This part carries the electrics in front of a robot's spine; we make one a year. Measure from the spine's axis and from the middle of the lower of two collars, which are 111 mm apart. Each collar has a flat face 30 mm in front of the axis, with two M4 threads 18 mm apart.

It has to hold:
- a battery pack, 166 x 66 x 92 mm and 2.6 kg, as low as possible, between 4 mm rubber cushions;
- seven servo drives, each 25 mm thick, 82 mm high and 75 mm deep, with two M4 threads in the back;
- a contactor 64 mm high on the right;
- a circuit board, 140 x 76 mm, upright on the left;
- a strap over the battery pack, with two M4 screws 189 mm apart;
- under the pack's floor, a fuse block and a battery guard on the right and a braking resistor on the left, each with two M3 screws;
- a distribution terminal under the drives, with two M3 screws 134 mm apart;
- an earth lug, with an M5 screw of its own;
- the chest cover's lower edge, with two M3 screws from below, on the left.

Below the collars, the trunk turns ±45° over two hip drives. They stand 64 mm from the spine's axis, are 60 mm in diameter, and reach up to 23 mm below the datum. The chest cover leaves 163 mm in front of the axis. Cables must pass down to the rear.

One folded sheet can do all of this without joints: 5052-H32, 3 mm thick, laser-cut, with four bends of 3 mm inside radius.

The hip drives shape the profile. At 45° they sweep to 64 × sin 45° + 30 = 75 mm in front of the spine, so the battery's rear wall stands at 78 mm. Above them a shelf runs back to the collars, 7 mm over their tops.

The trough is 73 mm wide inside, so pack and cushions, 74 mm together, are squeezed by 1 mm. Its front lip ends at 157 mm, inside the cover.

The seven drives stand on edge at 28 mm pitch and take 193 mm, so the sheet is 200 mm wide. They are screwed on from behind through plain holes. Contactor and board use M3 threads cut in the sheet. The plate rises 77 mm higher on the left, for the board only. Two 18 mm holes in the shelf pass the cables.

The part in CadQuery (millimetres):

```python
"""Front tray. The origin is on the spine's axis, level with the underside of the battery's floor, 142 mm below the brief's datum.
-y is forward, +x the robot's left, +z up. The heights among the constants are from the ground, with the robot upright; TRAY_FLOOR is taken off them."""

import cadquery as cq

CLEAR = {2: 2.4, 3: 3.4, 4: 4.5, 5: 5.5, 6: 6.6}
SHEET, BEND_R, SHEET_CORNER, TRAY_W, TRAY_Y, TRAY_WALL, TRAY_LIP = 3, 3, 6, 100, 30, 78, 154
TRAY_FLOOR = 787
TRAY_SHELF = 913
LIP_TOP = 838
FRONT_TOP = 1163
TRAY_NOTCH = (13, 1086)
COLLARS = (929, 1040)
COLLAR_SCREW = 9
DRIVE_BACK = 20
ROW_Z, ROW_X = 975, [28 * k for k in range(-3, 4)]
BATTERY_Y = (TRAY_WALL + SHEET + TRAY_LIP) / 2
STRAP_SCREW = 94.5
CONTACTOR_AT = (-72, 1050)
CONTACTOR_SCREW = 26
RESISTOR_HOLES = [(-20, -11), (20, 11)]
UNDER_BOXES, UNDER_X = (-69, -24), 45  # under the floor: two small boxes on the right, and the braking resistor on the left
EARTH_AT = (-10, 896)
BOARD_AT = (56, 1090)
BOARD_HOLES = [(x, y) for x in (-65, 65) for y in (-33, 33)]
HEM_SCREWS = [(20, -145), (86, -145)]
BUSH = 18  # holes that cables pass through; their bushes let a network plug pass
SHELF_Y = -56
SHELF_WAY = 85
BUS_SCREW = 67
BOX_SCREW = 16


def level(z):
    return cq.Workplane("XY", origin=(0, 0, z))


def upright(y):
    """The plane of a forward face, with heights from the ground."""
    return cq.Workplane("XZ", origin=(0, y, -TRAY_FLOOR))


def round_bends(body, corners, radius):
    """Round the bends that run across the tray at corners (y, z)."""
    return (
        body.edges("|X")
        .filter(lambda e: (round(e.Center().y), round(e.Center().z)) in corners)
        .fillet(radius)
    )


def bore(plane, spots, d):
    """Pins that cut holes through the sheet behind a face."""
    return plane.pushPoints(spots).circle(d / 2).extrude(-SHEET)


ROW_HOLES = [(x, ROW_Z + z) for x in ROW_X for z in (-DRIVE_BACK, DRIVE_BACK)]
CONTACTOR_HOLES = [(CONTACTOR_AT[0], CONTACTOR_AT[1] + z) for z in (-CONTACTOR_SCREW, CONTACTOR_SCREW)]
STANDOFF_HOLES = [(BOARD_AT[0] + x, BOARD_AT[1] + z) for z, x in BOARD_HOLES]
height = FRONT_TOP

t, r, lip, shelf, top = SHEET, BEND_R, LIP_TOP - TRAY_FLOOR, TRAY_SHELF - TRAY_FLOOR, height - TRAY_FLOOR
plate, wall = upright(-TRAY_Y - t), upright(-TRAY_WALL - t)

# the folded strip
inner = [(-TRAY_WALL, shelf), (-TRAY_Y - t, shelf + t), (-TRAY_WALL - t, t), (-TRAY_LIP, t)]
outer = [(-TRAY_LIP - t, 0), (-TRAY_WALL, 0), (-TRAY_Y, shelf), (-TRAY_WALL - t, shelf + t)]
sheet = (
    cq.Workplane("YZ")
    .polyline([
        (-TRAY_LIP - t, lip), (-TRAY_LIP - t, 0), (-TRAY_WALL, 0), (-TRAY_WALL, shelf),
        (-TRAY_Y, shelf), (-TRAY_Y, top), (-TRAY_Y - t, top), (-TRAY_Y - t, shelf + t),
        (-TRAY_WALL - t, shelf + t), (-TRAY_WALL - t, t), (-TRAY_LIP, t), (-TRAY_LIP, lip),
    ])
    .close()
    .extrude(TRAY_W, both=True)
)
sheet = round_bends(sheet, inner, r)
sheet = round_bends(sheet, outer, r + t)

# this tray: its plate is cut lower on the right, and the chest cover is screwed to its floor from below
x, z = TRAY_NOTCH
sheet = sheet.cut(plate.moveTo(-TRAY_W, z).rect(TRAY_W + x, height - z, centered=False).extrude(-t))

# the free corners of the sheet, with those of the notch
sheet = sheet.edges("|Y").filter(lambda e: e.Length() < t + 0.1).fillet(SHEET_CORNER)

# floor
under = [
    *((x + ear, 0) for x in UNDER_BOXES for ear in (-BOX_SCREW, BOX_SCREW)),
    *((UNDER_X + x, y) for x, y in RESISTOR_HOLES),
]
sheet = (
    sheet.cut(bore(level(t), HEM_SCREWS, 3))
    .cut(bore(level(t), [(x, -BATTERY_Y) for x in (-STRAP_SCREW, STRAP_SCREW)], 4))
    .cut(bore(level(t), [(x, -BATTERY_Y - y) for x, y in under], 3))
)

# wall and shelf
sheet = (
    sheet.cut(bore(wall, [EARTH_AT], 5))
    .cut(bore(level(shelf + t), [(x, SHELF_Y) for x in (-SHELF_WAY, SHELF_WAY)], BUSH))  # cable ways
    .cut(bore(level(shelf + t), [(x, SHELF_Y) for x in (-BUS_SCREW, BUS_SCREW)], 3))
)

# plate
sheet = (
    sheet.cut(bore(plate, [(x, z) for x in (-COLLAR_SCREW, COLLAR_SCREW) for z in COLLARS], CLEAR[4]))
    .cut(bore(plate, ROW_HOLES, CLEAR[4]))
    .cut(bore(plate, CONTACTOR_HOLES + STANDOFF_HOLES, 3))
)

result = sheet
```
